Each pivot of a microscope arm is held together by this part, which also sets its drag through a disc spring; 3,000 a year. From the top face of the washer under the spring, the link's surface is 3.0 mm up and nothing may stand above it, the recess is 22 across, and a fixed pin ends 0.5 down, with an M8 thread 16 deep. The spring is 20 × 10.2, 0.5 thick and 1.15 high when free, and must be pressed down by 0.3 to give 210 N; a fitter sets this with a simple tool and resets it after wear, and it must not drift in between.

Only 3 mm of height is free, so the head is a plain flange, 21 across and 2 thick, without a hexagon. On the pressed spring its top lies 0.85 + 2 = 2.85 mm up, just below the link's surface. Two 2 mm holes, 15 apart, take a pin spanner.

The M8 pitch of 1.25 makes setting easy: a quarter turn from first touch presses the spring by 0.3. The screw must never bottom, or it would clamp the pin instead of the spring. A neck 10 across and 0.7 long centres the spring and still ends 0.65 mm above the pin.

Since it isn't tightened against anything solid, the thread needs its own lock. A 2.9 mm hole across the thread, 8 mm below the neck, takes a nylon plug that binds in the pin and can be turned again.

It is turned from free-cutting steel and nickel plated, with a relief behind the thread.

CAD program (FreeCAD, mm):

```python
"""Retainer. z = 0 is the underside of the neck."""

import FreeCAD as App
import Part
from FreeCAD import Vector

BREAK = 0.3
PITCH = {5: 0.8, 8: 1.25, 10: 1.5, 12: 1.75}  # ISO 261 coarse threads
RELIEF = {8: (6.2, 2.5), 12: (9.4, 3.5)}  # thread undercuts: diameter, width
RETAINER_D, RETAINER_T, SPANNER_D, SPANNER_SPAN, CENTRE_D = 21, 2, 2, 15, 1.5
NECK_D, NECK_L, RETAINER_M, RETAINER_L = 10, 0.7, 8, 12  # the neck centres the spring and stays clear of the pin
PLUG_D = 3
PLUG_FIT = 0.1
PLUG_AT = 8


def rims(part, z):
    """The edges that lie at height z."""
    return [e for e in part.Edges if abs(e.BoundBox.ZMin - z) < 1e-3 and abs(e.BoundBox.ZMax - z) < 1e-3]


def lead_in(m):
    """The chamfer at the start of a thread."""
    return 0.8 * PITCH[m]


def threaded_end(m, length):
    """A stud with its undercut and chamfer, down from z = 0."""
    d, w = RELIEF[m]
    points = [(0, 0), (0, -length), (m / 2 - lead_in(m), -length), (m / 2, lead_in(m) - length), (m / 2, -w), (d / 2, -w), (d / 2, 0), (0, 0)]
    profile = Part.Face(Part.makePolygon([Vector(x, 0, z) for x, z in points]))
    return profile.revolve(Vector(0, 0, 0), Vector(0, 0, 1), 360)


top = NECK_L + RETAINER_T
neck = Part.makeCylinder(NECK_D / 2, NECK_L)
flange = Part.makeCylinder(RETAINER_D / 2, RETAINER_T, Vector(0, 0, NECK_L))
flange = flange.makeChamfer(BREAK, rims(flange, top))
body = neck.multiFuse([flange, threaded_end(RETAINER_M, RETAINER_L)]).removeSplitter()

spanner_holes = [
    Part.makeCylinder(SPANNER_D / 2, RETAINER_T + 2, Vector(0, y, NECK_L - 1))
    for y in (SPANNER_SPAN / 2, -SPANNER_SPAN / 2)
]
plug_hole = Part.makeCylinder((PLUG_D - PLUG_FIT) / 2, 2 * RETAINER_M, Vector(-RETAINER_M, 0, -PLUG_AT), Vector(1, 0, 0))
centre = Part.makeCone(0, CENTRE_D / 2, CENTRE_D / 2, Vector(0, 0, top - CENTRE_D / 2))

result = body.cut(spanner_holes + [plug_hole, centre])
Part.show(result)
```
